Design the link between a lift's ball nut and its carriage. The screw is vertical; put the origin on its axis, x towards the carriage, y towards the rear.

The nut has a body 24 mm across and 30 mm long. Under it sits a flange with four M4 clearance holes at x ±14, y ±8. The carriage is a 12 mm plate whose front face is at y = −20 and whose edge is at x = 28. It offers four M5 threads in that face, at x = 36 and 52, z = ±7 from the bracket's mid-height.

A fixed plate stands behind at y = 20, and a frame wall at x = −33. Neither may be touched over 360 mm of travel.

The drive can push or pull with 540 N. The nut must not be forced sideways on its screw. Quantity: 200 a year.

The screw stands beside the carriage and behind its front face, so the bracket is an L: a block round the nut and a 12 mm tongue that laps over the carriage. I mill it from 6061 bar, 30 mm high to match the nut's body, and anodise it.

The nut settles on its screw before its four M4 screws are tightened from below, so its bore is 24.5 mm. In x the bracket can shift on its M5 screws; in y it lies on the carriage's face, and the 20 mm from there to the screw adds up over several parts and can easily be 0.2 mm out. A bore of 24.1 mm would let the nut move only 0.05 mm either way and force it sideways. At 24.5 mm it has 0.25 mm either way, as much as the 4.5 mm holes in its flange allow. The block ends at y = 16, 4 mm short of the fixed plate, and at x = 21, 7 mm short of the carriage's edge. That gap takes the 6.5 mm radius in the inner corner.

The tongue's free section, 12 x 30 mm, is the one to check. At 540 N the 28 mm lever bends it with 15 N m, about 8 MPa. The 26 mm offset in y twists it with 14 N m, about 13 MPa. Both are far below what 6061 bears. Over the 15 mm from the block to the first M5 screws the tongue twists by about 0.6 mrad, which tilts the nut by 0.02 mm over its length, so stiffness is ample too.

The model, in OpenSCAD:

```openscad
// Nut bracket.

$fn = 96;
eps = 0.01;

PITCH_M4 = 0.7;
CLEARANCE_M5 = 5.5;

function both(v) = [-v, v];
function grid(us, vs) = [for (u = us, v = vs) [u, v]];

GUIDE_HEIGHT = 28;
LIFT_Y = -38;
BAR_W = 40;
BAR_Y = LIFT_Y - BAR_W / 2;
LIFT_SCREW_X = -132;
CARRIAGE_T = 12;
CARRIAGE_X = 104;
CARRIAGE_Y = LIFT_Y - GUIDE_HEIGHT - CARRIAGE_T;
NUT_BRACKET_H = 30;
NUT_BRACKET_T = 12;
LIFT_NUT_SEAT = 24.5;  // 0.25 of room all round, so that the nut settles on its screw
NUT_BRACKET_SCREWS = grid([-96, -80], both(7));
LIFT_NUT_SCREWS = grid(both(14), both(8));

face = CARRIAGE_Y - BAR_Y;
edge = -CARRIAGE_X - LIFT_SCREW_X - 7;
under = -NUT_BRACKET_H / 2;
outer = -21;
inner = 60;
back = 16;
corner_r = 6.5;

// A hole up from z = 0, open at the bottom.
module drill(d, depth) {
    translate([0, 0, -eps])
        cylinder(d = d, h = depth + eps);
}

// Blind M threads; the core hole goes two pitches deeper.
module tap(m, pitch, depth) {
    drill(m - pitch, depth + 2 * pitch);
    drill(m, depth);
}

// Chamfers the mouths of seats.
module lead_in(d, size = 0.5) {
    translate([0, 0, -eps])
        cylinder(r1 = d / 2 + size + eps, r2 = d / 2 - eps, h = size + 2 * eps);
}

module profile() {
    // Rounds the inner corner only.
    offset(r = -corner_r) offset(delta = corner_r)
        polygon([
            [outer, face - NUT_BRACKET_T],
            [inner, face - NUT_BRACKET_T],
            [inner, face],
            [edge, face],
            [edge, back],
            [outer, back]
        ]);
}

difference() {
    translate([0, 0, under])
        linear_extrude(NUT_BRACKET_H)
            profile();

    translate([0, 0, under]) {
        drill(LIFT_NUT_SEAT, NUT_BRACKET_H + eps);
        lead_in(LIFT_NUT_SEAT);
        for (p = LIFT_NUT_SCREWS)
            translate(p)
                tap(4, PITCH_M4, depth = 12);
    }

    for (p = NUT_BRACKET_SCREWS)
        translate([p[0] - LIFT_SCREW_X, face, p[1]])
            rotate([90, 0, 0])
                drill(CLEARANCE_M5, NUT_BRACKET_T + eps);
}
```
